A camera head stands on three leaning posts above a vehicle's deck. Design the post used for the two rear ones; that makes 1,000 a year.

The post leans back 20° from the vertical. Its lower pin is 22 mm above the deck and its upper pin 397 mm further along the post. The head's flat underside is 25 mm above the upper pin. At both ends the post fits between two lugs that stand 20 mm apart and is held by an M8 bolt through them, running across the vehicle. The bolts must be tightened hard, so that nothing rattles.

Branches push the head sideways with 200 N, shared by the three posts. The post stands in the rain, and a cable is tied along it.

Each post takes about 67 N at its top. I assume the worst, a post fixed only at its foot: 67 × 397 = 26.6 Nm.

Rectangular tube of 20 × 40 × 1.5 mm fills the 20 mm between the lugs and sets its deeper side fore and aft. The weakest place is at the foot's pin holes, where the section modulus is about 790 mm³. That gives 34 MPa, so mild steel S235 is ample and S355 would gain nothing.

The holes are 12.2 mm, larger than the bolt, to take welded-in spacers. With those, the bolt clamps solid steel and can't crush the thin walls.

The tube is sawn square 14 mm beyond each pin, 425 mm in all. Leaning at 20°, its lowest corner is then 20 mm below the pin and clears the deck by 2 mm; at the head 5 mm remain. Square cuts need no angled saw setting.

The part in CadQuery (millimetres):

```python
"""Rear post, drawn upright: the origin is the lower pin's centre, and z runs along the post to the upper pin."""

from math import cos, radians
import cadquery as cq

SLIP = 0.2  # play of a tube or rod in the hole that it is welded into
POD_Z = 520
POD_TOP = 200
HEAD_Z = 1218
HEAD_DEPTH = 78
MAST_LEAN = 20
FOOT_RISE = 22
LUG_DROP = 25
MAST_END = 14
MAST_SLEEVE = 12
REAR_MAST = (20, 40, 1.5)
MAST_Z = POD_Z + POD_TOP + FOOT_RISE
MAST_LENGTH = (HEAD_Z - HEAD_DEPTH - LUG_DROP - MAST_Z) / cos(radians(MAST_LEAN))


def rounded_bar(width, height, radius, length):
    return (
        cq.Workplane("XY")
        .workplane(offset=-MAST_END)
        .rect(width, height)
        .extrude(length)
        .edges("|Z")
        .fillet(radius)
    )


width, height, wall = REAR_MAST
holes = (0, MAST_LENGTH)
length = holes[-1] + 2 * MAST_END

pins = (
    cq.Workplane("YZ")
    .pushPoints([(0, z) for z in holes])
    .circle((MAST_SLEEVE + SLIP) / 2)
    .extrude(width, both=True)
)

result = (
    rounded_bar(width, height, 2 * wall, length)
    .cut(rounded_bar(width - 2 * wall, height - 2 * wall, wall, length))
    .cut(pins)
)
```
